The handle of a hand-guided lifting tool needs a bar that carries the controls for both hands. Measured from the bar's middle, two 6 mm steel plates hold it, their inner faces 34.5 mm out on each side. A clamp 24 mm wide with a 25 mm bore sits 205 mm out on each side. Each clamp has a 6 mm pin square through the bar's axis, leaning toward the operator from the vertical: 40 degrees at the right hand, 25 at the left. Allow a 150 N shove at either clamp. Closing plugs reach 13 mm into the ends if the bar is hollow. We make 20 tools a year.

Bending is worst where the bar leaves the plates: 150 N at 165 mm is 25 N m. A 25 x 2.5 mm tube takes that at 27 MPa. A solid bar would add weight at the end of the handle for nothing.

S355 welds straight to the steel plates, so the tube is sawn to 450 mm, pushed through both and welded. That length leaves 8 mm outside each clamp, and a plug in the end stops 4 mm short of the pin.

Clamping alone could slip round the tube when someone leans on a grip, so each clamp is pinned through it. The two 6 mm holes are drilled after welding, at 40 and 25 degrees, and they set the slope of each control for good.

CAD program (build123d, mm):

```python
"""Crossbar. The origin is the bar's middle; the bar lies along z with the right hand's end at +z, y is up, and the operator stands toward -x."""

import math
from collections import namedtuple
from functools import cache
from build123d import *

DOWN = (Align.CENTER, Align.CENTER, Align.MAX)
PLUS_Z = (0, 0, 1)
MINUS_Z = (0, 0, -1)
BOTH = (-1, 1)  # right hand, left hand
PITCH = {4: 0.7, 5: 0.8, 6: 1, 8: 1.25, 10: 1.5, 12: 1.75, 16: 1.5, 22: 1, 9.73: 0.907}
TAP_DRILL = {4: 3.3, 5: 4.2, 6: 5, 8: 6.8, 10: 8.5, 12: 10.2, 16: 14.5, 9.73: 8.8}
Holes = namedtuple("Holes", "spots d depth kind way counter sink", defaults=("drill", MINUS_Z, None, None))


def sin(degrees):
    return math.sin(math.radians(degrees))


def cos(degrees):
    return math.cos(math.radians(degrees))


BAR_D = 25
BAR_WALL = 2.5
BAR_L = 450
CONTROL_Y, CONTROL_ANGLES = 205, (40, 25)  # each control is clamped and pinned at its own slope
CLAMP_PIN_D = 6


def place(origin=(0, 0, 0), z=PLUS_Z, x=None):
    return Plane(origin=origin, x_dir=x, z_dir=z).location


def pilot_depth(holes):
    """A blind thread's tap drill goes three pitches deeper."""
    return holes.depth + math.ceil(3 * PITCH[holes.d])


def drill(*groups):
    """Cuts groups of holes into the part that is being built. Kinds: drill, passage (with the drill's point), ream, chamfer, tap (through), blind tap."""
    for holes in groups:
        with Locations(*[place(spot, -Vector(holes.way)) for spot in holes.spots]):
            Cylinder(holes.d / 2, holes.depth, align=DOWN, mode=Mode.SUBTRACT)
            if holes.kind == "blind tap":
                Cylinder(TAP_DRILL[holes.d] / 2, pilot_depth(holes), align=DOWN, mode=Mode.SUBTRACT)
            if holes.kind == "passage":
                with Locations((0, 0, -holes.depth)):
                    Cone(0, holes.d / 2, 0.3 * holes.d, align=DOWN, mode=Mode.SUBTRACT)
            if holes.counter:
                Cylinder(holes.counter[0] / 2, holes.counter[1], align=DOWN, mode=Mode.SUBTRACT)
            if holes.sink:
                Cone(holes.d / 2, holes.sink / 2, (holes.sink - holes.d) / 2, align=DOWN, mode=Mode.SUBTRACT)


BAR_HOLES = [
    Holes([(-BAR_D / 2 * sin(angle), BAR_D / 2 * cos(angle), -side * CONTROL_Y)], CLAMP_PIN_D, BAR_D, way=(sin(angle), -cos(angle), 0))
    for side, angle in zip(BOTH, CONTROL_ANGLES)
]


@cache
def make_crossbar():
    with BuildPart() as bar:
        Cylinder(BAR_D / 2, BAR_L)
        Cylinder(BAR_D / 2 - BAR_WALL, BAR_L, mode=Mode.SUBTRACT)
        drill(*BAR_HOLES)
    return bar.part


result = make_crossbar()
```
